A 2 m mulcher rotor of about 140 kg turns at 2,500 rpm and has to be balanced to ISO 21940 G 6.3. One correction piece goes on at each end.
- It goes on the outside of a steel tube 160 in diameter, at whatever angle the balancing machine shows.
- Free strip of tube: 37 mm long, between the last hammer lug and the tube's end.
- Correction expected: 4,000 g·mm an end, to be trimmed to suit each rotor.
- It must never come off.
- 50 a year.

G 6.3 at 2,500 rpm allows the centre of mass to lie 0.024 mm off the axis, some 3,400 g·mm for 140 kg. The correction is of the same order, so a small piece will do.

I cut a saddle from 12 mm S355 plate. It is 50 wide, its underside follows the tube's 80 mm radius, and its flat top lies 90 from the axis. That comes to about 53 g at a radius of 85, or 4,500 g·mm. The flat top is easy to grind down when a rotor needs less.

At speed it pulls outward with only about 310 N, and the close-fitting underside gives a sound fillet weld all round. Its 12 mm leave room for the torch within the 37 mm strip.

CAD program (FreeCAD, mm):

```python
"""Balance weight. One at each end, sized and placed on the balancing machine until the rotor with its stubs meets ISO 21940 G 6.3; a usual size is drawn"""

import math

import FreeCAD as App
import Part
from FreeCAD import Vector

ROTOR_D = 160
LUG_T = 12

x = -LUG_T / 2
half_width = 25
top = ROTOR_D / 2 + 10
foot = math.sqrt((ROTOR_D / 2) ** 2 - half_width ** 2)  # where the sides meet the rotor

left = Vector(x, -half_width, foot)
right = Vector(x, half_width, foot)
seat = Part.Arc(left, Vector(x, 0, ROTOR_D / 2), right).toShape()
sides = Part.makePolygon([right, Vector(x, half_width, top), Vector(x, -half_width, top), left])
profile = Part.Face(Part.Wire([seat] + sides.Edges))
weight = profile.extrude(Vector(LUG_T, 0, 0))

# the two upper corners
corners = [e for e in weight.Edges
           if e.CenterOfMass.z > top - 0.01 and abs(e.CenterOfMass.y) > half_width - 0.01]
weight = weight.makeFillet(4, corners)

result = weight
Part.show(result)
```
